This cover closes the drive side of a pump's iron crankcase, holds the outer ring of a crankshaft bearing and centres the gear housing. Measure outward from the crankcase's side face.

- Crankcase: 100 mm bore, face 136 mm across.
- Taper roller bearing: outer ring 90 mm across and 24.5 mm wide, its back at +5 mm. It brings about 30 kN radially and 12 kN outward.
- Gear housing: seats on a gasket at +11 mm, with a 90 mm bore. A 64 mm hub turns inside the cover's outer end.
- On a 120 mm circle in the crankcase: six M6 threads from 0 degrees and six M8 threads from 30 degrees, each 60 degrees apart, and two 8 mm dowels at 15 and 195 degrees. The M6 screws hold this cover; the M8 screws and the dowels pass through it to the housing.

Oil splashes on both sides, runs some 50 K above the shop's temperature, and must not leak, even along the M8 screws. We need 300 a year.

Sand-cast A356 aluminium is light and quick to turn. The load suits it: 30 kN on 90 x 24.5 mm is 13.6 MPa, and 12 kN on the shoulder behind the ring is about 9 MPa.

The ring's seat is bored to 89.94 mm. Aluminium outgrows the steel ring by about 0.05 mm over 50 K, so the 0.06 mm of tightness is nearly used up when hot.

Spigots of 99.9 and 89.9 mm centre the cover and the housing. The dowel holes are therefore 8.1 mm, so that the pins don't fight the spigots.

The M6 heads sink 6.5 mm into the 11 mm flange, below the gasket, with 4.5 mm left under them. A groove in the large spigot takes an O-ring. Round each M8 hole, a recess of 12 x 1.1 mm in the crankcase side squeezes a 1.5 mm O-ring by 27%.

CAD program (CadQuery, mm):

```python
"""Drive cover."""

import cadquery as cq

PLAY = 0.05
M6 = (6, 1, 5)
M8 = (8, 1.25, 6.8)
CLEAR = {M6: 6.6, M8: 9}
SPOT = {M6: 11, M8: 14}
SIDE = 124
SPIGOT = 100
FLANGE = 136
COVER_PCD = 120
LOCATOR = 8
BOX_PINS = (15, 195)
BOX_PIN_HOLE = LOCATOR + 2 * PLAY  # in drive cover and gear housing, which their spigots centre
CONE_X = 94
CONE_W = 32
CUP = 90
DRIVE_CONE_X = CONE_X + 3
CUP_SEAT = CUP - 0.06
DRIVE_GRIP = 4.5
DRIVE_T = 11
BOX_SPIGOT = 90
EDGE = 0.5

SPIGOT_L = 24
COVER_GROOVE = (SPIGOT - 4, -8, 3.4)  # O-ring 96 x 2.5
SPIGOT_OUT = [(SPIGOT - 2, -SPIGOT_L), (SPIGOT - 2 * PLAY, -SPIGOT_L + 2), (SPIGOT - 2 * PLAY, 0)]  # the pressed cup takes up half of this play
DRIVE_TOP = DRIVE_T + 6
DRIVE_OUT = SPIGOT_OUT + [
    (FLANGE - 2 * EDGE, 0),
    (FLANGE, EDGE),
    (FLANGE, DRIVE_T - EDGE),
    (FLANGE - 2 * EDGE, DRIVE_T),
    (BOX_SPIGOT - 2 * PLAY, DRIVE_T),
    (BOX_SPIGOT - 2 * PLAY, DRIVE_TOP - EDGE),
    (BOX_SPIGOT - 2 * PLAY - 2 * EDGE, DRIVE_TOP),
]
CUP_END = DRIVE_CONE_X + CONE_W - SIDE
BORE = CUP - 12
DRIVE_IN = [
    (CUP_SEAT + 2 * EDGE, -SPIGOT_L),
    (CUP_SEAT, -SPIGOT_L + EDGE),
    (CUP_SEAT, CUP_END),
    (BORE + 2 * EDGE, CUP_END),
    (BORE, CUP_END + EDGE),
    (BORE, DRIVE_TOP - EDGE),
    (BORE + 2 * EDGE, DRIVE_TOP),
]
SCREW_RING = (12, 1.1)  # recess for O-ring 9 x 1.5, which seals the oil round each housing screw against the crankcase

cover = (
    cq.Workplane("XZ")
    .polyline([(d / 2, z) for d, z in DRIVE_OUT + DRIVE_IN[::-1]])
    .close()
    .revolve(360, (0, 0, 0), (0, 1, 0))
)

groove_d, groove_z, groove_w = COVER_GROOVE
groove = (
    cq.Workplane("XY", origin=(0, 0, groove_z))
    .circle(SPIGOT / 2 + 1)
    .circle(groove_d / 2)
    .extrude(groove_w)
)
cover = cover.cut(groove)

face = cq.Workplane("XY", origin=(0, 0, DRIVE_T))
cover = (
    cover.copyWorkplane(face)
    .polarArray(COVER_PCD / 2, 0, 360, 6)
    .cboreHole(CLEAR[M6], SPOT[M6], DRIVE_T - DRIVE_GRIP, DRIVE_T)
)
cover = (
    cover.copyWorkplane(face)
    .polarArray(COVER_PCD / 2, 30, 360, 6)
    .hole(CLEAR[M8], DRIVE_T)
)
cover = (
    cover.copyWorkplane(face)
    .polarArray(COVER_PCD / 2, BOX_PINS[0], 360, len(BOX_PINS))
    .hole(BOX_PIN_HOLE, DRIVE_T)
)

ring_d, ring_depth = SCREW_RING
screw_rings = (
    cq.Workplane("XY")
    .polarArray(COVER_PCD / 2, 30, 360, 6)
    .circle(ring_d / 2)
    .extrude(ring_depth)
)
result = cover.cut(screw_rings)
```
